- Gives a model wheelchair's seat its padded shape and some softness.
- Sits on a flat, stiff board of 118 × 120 mm. Datum: the board's top face, at its middle.
- A thin cover is drawn over it, down all four edges, and round behind the board. The cover comes as one flat sheet, folds but hardly stretches, and isn't sewn.
- The cover must meet the board's edges without a step.
- Height above the board: 12 mm at most under the cover.
- Load: a hand of 50 N, now and then.
- Needed: 10 a year, indoors.

A cover that only folds can follow a surface curved in one direction, but not a dome. That decides the shape: each of the four sides is a single curve running straight along its edge, and neighbouring sides meet in a mitre at the corner.

The pad is 10 mm thick and its foot is 118 × 120 mm, the same as the board. From a flat top of about 86 × 88 mm each side falls in an arc of 18 mm radius through 55°, then a short flat, then a 1.5 mm radius that turns vertical exactly at the board's edge. The large arc makes it look padded; the small one brings the cover onto the board without a step.

Moulded foam would need a tool, which ten a year can't pay for. I rout the pad from foam sheet instead.

The part in FreeCAD (millimetres):

```python
"""Seat pad."""

import math
import FreeCAD as App
import Part
from FreeCAD import Vector

SHEET = 3
BOX_W = 122
HIDE = 1
FOAM = 10
SHOULDER_R = 18
SHOULDER_TURN = 55
CORE_R = 1.5
WRAP = 18
SHOULDER_FLAT = (FOAM - SHOULDER_R + (SHOULDER_R - CORE_R) * math.cos(math.radians(SHOULDER_TURN))) / math.sin(math.radians(SHOULDER_TURN))
CUSHION_FOLDS = [(SHOULDER_R, SHOULDER_TURN, SHOULDER_FLAT), (CORE_R, 90 - SHOULDER_TURN, SHEET - CORE_R),  # radius, angle, the flat after it
                 (CORE_R, 90, WRAP - HIDE - CORE_R)]
SEAT_L = 120


def fold_line(folds):
    """A cover's inside in section, outward from the edge of its flat top: start, middle and end of each fold, and the end of the flat after it."""
    x = z = slope = 0
    line = []
    for radius, angle, flat in folds:
        centre = (x - radius * math.sin(slope), z - radius * math.cos(slope))
        slopes = [slope + part * math.radians(angle) for part in (0, 0.5, 1)]
        arc = [(centre[0] + radius * math.sin(s), centre[1] + radius * math.cos(s)) for s in slopes]
        slope = slopes[-1]
        x, z = arc[-1][0] + flat * math.cos(slope), arc[-1][1] - flat * math.sin(slope)
        line.append((*arc, (x, z)))
    return line


def flat_top(length, width, folds):
    """Half the length and half the width of what stays flat."""
    run = HIDE + max(x for fold in fold_line(folds) for x, _ in fold)
    return length / 2 - run, width / 2 - run


length = SEAT_L
width = BOX_W
reach = max(length, width)

slabs = []
for across, along, half in zip((Vector(1, 0, 0), Vector(0, 1, 0)), (Vector(0, 1, 0), Vector(1, 0, 0)),
                               flat_top(length, width, CUSHION_FOLDS)):
    (shoulder, edge), (far_shoulder, far_edge) = [
        [[across * (side * (half + x)) + Vector(0, 0, FOAM + z) for x, z in fold] for fold in fold_line(CUSHION_FOLDS[:2])]
        for side in (1, -1)]
    outline = [
        Part.Arc(*shoulder[:3]),
        Part.LineSegment(shoulder[2], shoulder[3]),
        Part.Arc(*edge[:3]),
        Part.LineSegment(edge[2], far_edge[2]),
        Part.Arc(far_edge[2], far_edge[1], far_edge[0]),
        Part.LineSegment(far_shoulder[3], far_shoulder[2]),
        Part.Arc(far_shoulder[2], far_shoulder[1], far_shoulder[0]),
        Part.LineSegment(far_shoulder[0], shoulder[0]),
    ]
    profile = Part.Face(Part.Wire([curve.toShape() for curve in outline]))
    profile.translate(along * -reach)
    slabs.append(profile.extrude(along * (2 * reach)))

result = slabs[0].common(slabs[1]).removeSplitter()
Part.show(result)
```
